- Hub of a six-armed spring star that pulls a shaft back to the middle while letting it turn without end.
- Datum: the plane of the springs.
- Bearing: a stainless bush, Ø9.9, enters from one side. The collar has no other support and hangs in its springs.
- Six extension springs at 60°, wire 0.5 and coils Ø5. Their inner hooks end 8.0 from the axis; the outer hooks go round posts on radius 40.5, and end at 41.5.
- Each pulls 2.5 N at rest and up to 4.4 N when the shaft is 10 mm off. The sum is then about 8 N sideways.
- Room: walls 2.9 above and 2.9 below the datum, and radius 16.
- No lubrication; 0 to 60 °C.
- Two in each unit, 2,000 a year.

Because it runs dry on stainless, the collar is acetal, turned and reamed from rod.

- The hub is Ø12 and 5 high, which leaves 0.4 to each wall.
- The bore is Ø10, for 0.1 of play. It has a 0.6 chamfer at both ends, so the bush finds its way in from either side.
- A flange, Ø20 × 1.6, lies in the springs' plane, so their pull doesn't tilt the hub.
- Six Ø2 holes on radius 7.5 take the hooks, whose wire then ends at radius 8.0. Outside each hole 1.5 mm of flange remains: 4.4/(2 × 1.5 × 1.6) = 0.9 MPa in shear, which acetal bears for good.
- A Ø2.8 countersink on one side eases the hook's bend.

The part in build123d (millimetres):

```python
"""Spring collar. z = 0 is the hub's lower end; the springs' plane, the datum, is at z = 2.5."""

from build123d import *

GROOVE_W = 2
BUSH_D = 10
COLLAR_D = 20
COLLAR_T = 1.6
COLLAR_HUB_D = 12
COLLAR_H = 5
COLLAR_LEAD = 0.6
HOOK_HOLE_D, HOOK_HOLE_R, HOOK_HOLE_CSK, HOOK_HOLE_ANGLE = 2, 7.5, 2.8, 118
SPRING_COUNT = 6  # one hook hole for each


def groove(r, root, z, width=GROOVE_W):
    """Four corners of a groove about the height z, or of a flange if root lies outside r, in a profile that runs upward."""
    return [(r, z - width / 2), (root, z - width / 2), (root, z + width / 2), (r, z + width / 2)]


COLLAR_OUTSIDE = [(COLLAR_HUB_D / 2, 0), *groove(COLLAR_HUB_D / 2, COLLAR_D / 2, COLLAR_H / 2, COLLAR_T), (COLLAR_HUB_D / 2, COLLAR_H)]
COLLAR_BORE = [(BUSH_D / 2 + COLLAR_LEAD, 0), (BUSH_D / 2, COLLAR_LEAD), (BUSH_D / 2, COLLAR_H - COLLAR_LEAD), (BUSH_D / 2 + COLLAR_LEAD, COLLAR_H)]


def half_section(outside, bore):
    """The sketch of a turned piece, right of its axis."""
    with BuildSketch(Plane.XZ, mode=Mode.PRIVATE) as section:
        Polygon(*outside, *reversed(bore), align=None)
    return section.sketch


with BuildPart() as collar:
    revolve(half_section(COLLAR_OUTSIDE, COLLAR_BORE), Axis.Z)
    with Locations((0, 0, (COLLAR_H + COLLAR_T) / 2)), PolarLocations(HOOK_HOLE_R, SPRING_COUNT):
        CounterSinkHole(HOOK_HOLE_D / 2, HOOK_HOLE_CSK / 2, counter_sink_angle=HOOK_HOLE_ANGLE)

result = collar.part
```
